This piece fixes a swivel caster under a trolley's flat deck, by four M8 screws whose holes lie on a square of anything from 52 to 58 mm; the deck's pad is 85 mm square. Measured down from the deck, the flat top of the ball race, 32.5 mm across, lies at 5 mm, and a rivet with a 10 mm shank joins the two on the swivel axis. The rivet's head is 22 mm across and 2.8 mm high, rests on this piece and may not touch the deck. The worst load is 500 N upward with a tilting moment of 39 N m, indoors on mopped floors, and 200,000 are needed a year.

The rivet head has to disappear below the deck, yet the race sits only 5 mm down. A 2 mm plate with a 3 mm deep dish does both: the head ends 0.2 mm under the face, and the dish's underside meets the race. Its floor is 34 mm across before rounding, so the flat covers the race's 32.5 mm top. The walls slope at 45 degrees with 1 mm radii, which press easily.

The outline is 75 mm square with 4 mm corners. Four diagonal slots, 14 × 8.5 mm, let the screws sit on any square from 51 to 59 mm and leave 3.8 mm of metal to the plate's sides.

S235 strip is cheap and ductile, so an overload bends the plate before it cracks. It is blanked, pressed and pierced in dies, tumbled, and zinc plated against damp. The central hole is 10.2 mm, for easy assembly over the shank.

The model, in FreeCAD:

```python
"""Top plate. Origin: the middle of the mounting face."""

import FreeCAD as App
import Part
from FreeCAD import Vector

PLATE_W, PLATE_T, PLATE_R = 75, 2, 4
SLOT_PITCH, SLOT_L, SLOT_W = 55, 14, 8.5
DISH_D, DISH_H = 34, 3
PIN_D = 10
PIN_PLAY = 0.2

plate = Part.makeBox(PLATE_W, PLATE_W, PLATE_T, Vector(-PLATE_W / 2, -PLATE_W / 2, -PLATE_T))
plate = plate.makeFillet(PLATE_R, [e for e in plate.Edges if e.BoundBox.ZLength > PLATE_T / 2])

x, r = (SLOT_L - SLOT_W) / 2, SLOT_W / 2
slot = Part.Wire([
    Part.LineSegment(Vector(-x, -r, 0), Vector(x, -r, 0)).toShape(),
    Part.Arc(Vector(x, -r, 0), Vector(x + r, 0, 0), Vector(x, r, 0)).toShape(),
    Part.LineSegment(Vector(x, r, 0), Vector(-x, r, 0)).toShape(),
    Part.Arc(Vector(-x, r, 0), Vector(-x - r, 0, 0), Vector(-x, -r, 0)).toShape(),
])
slot = Part.Face(slot).extrude(Vector(0, 0, -PLATE_T))
slot = slot.translated(Vector(SLOT_PITCH / 2**0.5, 0, 0))
plate = plate.cut([slot.rotated(Vector(0, 0, 0), Vector(0, 0, 1), a) for a in (45, 135, 225, 315)])

dish = Part.makeCone(DISH_D / 2, DISH_D / 2 + DISH_H, DISH_H)

result = plate.fuse(dish.translated(Vector(0, 0, -PLATE_T - DISH_H)))
result = result.cut(dish.translated(Vector(0, 0, -DISH_H)))
rims = [e for e in result.Edges if isinstance(e.Curve, Part.Circle) and e.Curve.Radius > SLOT_W]
result = result.makeFillet(PLATE_T / 2, rims)

hole = Part.makeCylinder((PIN_D + PIN_PLAY) / 2, PLATE_T + DISH_H, Vector(0, 0, -PLATE_T - DISH_H))
result = result.cut(hole)

Part.show(result)
```
